One ring, two jobs: it gives a robot's elbow seal something to run on, and it stops the joint at both ends of travel.

Datum: the ring's seat on the aluminium elbow hub; distances run outward along the joint's axis.
- The seat is sunk 4 mm in a bore of 105 mm. An 85 mm reducer passes through the middle.
- The facing link holds a lip seal, 105 × 115 × 5 mm, from 5.5 to 10.5 mm.
- Behind the seal the link has an arc-shaped channel from 13 to 39 mm, between radii 43.3 and 52.6 mm.
- Two polyurethane rods, 12 mm thick, stand across the channel at radius 49 mm, 318° apart. The joint must turn 280° between contacts.
- Drive torque at the stop: 178 Nm.
- Abrasive coating powder outside, grease inside.
- 200 a year.

Powder under a lip wears soft metal, and the stop takes 178 / 0.049 = 3.6 kN. Both call for steel, so the ring is C45, turned from tube, with the seal's track hardened and ground.

The ring is 12.5 mm thick, with a 2 mm ramp over which the lip slides on. Beyond it a collar is turned and then milled away except for one dog. The dog's 20 mm width follows from the angles: 318° less 280° leaves 19° a side for half the dog and half a rod.

The dog is 26 mm long and 7.9 mm thick radially. Loaded along its length, its root sees 3.6 kN × 13.25 mm over a section modulus of 527 mm³, about 91 MPa.

Nine M3 screws hold the ring with their heads sunk. Two 5 mm dowels take the torque at 1.9 kN each. They stand in slots that point at the axis, so the bore alone centres the ring.

CAD program (CadQuery, mm):

```python
"""A3 stop ring. A2, A3 and A4 are the robot's shoulder, elbow and forearm axes.

Drawn in the forearm's frame: A3 runs along Y through x = 0, z = -35; the ring's seat lies at y = 52, and outward is +Y.
"""

import math
import cadquery as cq

ELBOW_RISE = 35  # A3 to the A4 line
LEAD_IN = 0.6
WIDE_SLIP = 0.2
RAMP = 2  # length of the 17 degree lead-in that a seal's lip slides over
DOWEL_TRAVEL, DOWEL_PLAY = 0.3, 0.02  # how far a dowel may lie off along its slot, either way; the slot's width over the nominal size, half of which an m6 pin takes up
CLEAR = {3: 3.4, 4: 4.5, 5: 5.5, 6: 6.6, 8: 9, 10: 11}
CUP_D = 85
SEAL_BORE, SEAL_WIDTH = 105, 5
CHEEK_Y = 57.5
RING_Y, RING_TOP, RING_GRIP = 52, CHEEK_Y + SEAL_WIDTH + RAMP, 9  # the A3 stop ring, which is sunk in the hub
STOP_DEPTH, STOP_ANGLE = 26, 60
DOG_INNER, DOG_OUTER, DOG_WIDTH = 88, SEAL_BORE - 2 * LEAD_IN, 20
RING_PCD = 95
RING_DOWEL = (5, 12)
EDGE = 0.5


def ring(pcd, count):
    return [(pcd / 2 * math.cos(a), pcd / 2 * math.sin(a)) for a in (math.radians(360 * k / count) for k in range(count))]


def plane(level):
    """The plane across A3 at that level, looking outward, with its x toward the dog."""
    a = math.radians(STOP_ANGLE)
    return cq.Plane(origin=(0, level, -ELBOW_RISE), xDir=(math.cos(a), 0, math.sin(a)), normal=(0, 1, 0))


def a3_ring_blank():
    """The ring with its dog still a full collar, outer corners chamfered."""
    bore, d = (CUP_D + WIDE_SLIP) / 2, SEAL_BORE / 2
    inner, outer, tip = DOG_INNER / 2, DOG_OUTER / 2, RING_TOP + STOP_DEPTH
    lip = (inner - bore) / 3
    return (
        cq.Workplane("XY", origin=(0, 0, -ELBOW_RISE))
        .polyline([
            (bore, RING_Y + EDGE), (bore + EDGE, RING_Y),
            (d - EDGE, RING_Y), (d, RING_Y + EDGE),
            (d, RING_TOP - RAMP), (outer, RING_TOP),
            (outer, tip - EDGE), (outer - EDGE, tip),
            (inner + EDGE, tip), (inner, tip - EDGE),
            (inner, RING_TOP),
            (bore + lip, RING_TOP), (bore, RING_TOP - lip),
        ])
        .close()
        .revolve(360, (0, 0, 0), (0, 1, 0))
    )


def beside_dog():
    """What is milled off a stop ring's end, so that only its dog stands."""
    dog = (
        cq.Workplane(plane(RING_TOP))
        .center(DOG_OUTER / 2, 0)
        .rect(DOG_OUTER, DOG_WIDTH)
        .extrude(STOP_DEPTH)
    )
    return cq.Workplane(plane(RING_TOP)).circle(DOG_OUTER / 2 + 1).extrude(STOP_DEPTH).cut(dog)


track = a3_ring_blank().cut(beside_dog())

# screws, with their heads sunk in the ring's top
RING_SCREWS = [p for k, p in enumerate(ring(RING_PCD, 12)) if k not in (0, 3, 9)]
track = (
    track.copyWorkplane(cq.Workplane(plane(RING_TOP)))
    .pushPoints(RING_SCREWS)
    .cboreHole(CLEAR[3], 6, RING_TOP - RING_Y - RING_GRIP)
)

# dowels' slots, which run toward A3
slots = (
    cq.Workplane(plane(RING_Y))
    .polarArray(RING_PCD / 2, 90, 360, 2)
    .slot2D(2 * DOWEL_TRAVEL + RING_DOWEL[0] + DOWEL_PLAY, RING_DOWEL[0] + DOWEL_PLAY)
    .extrude(RING_DOWEL[1] / 2 + 1)
)

result = track.cut(slots)
```
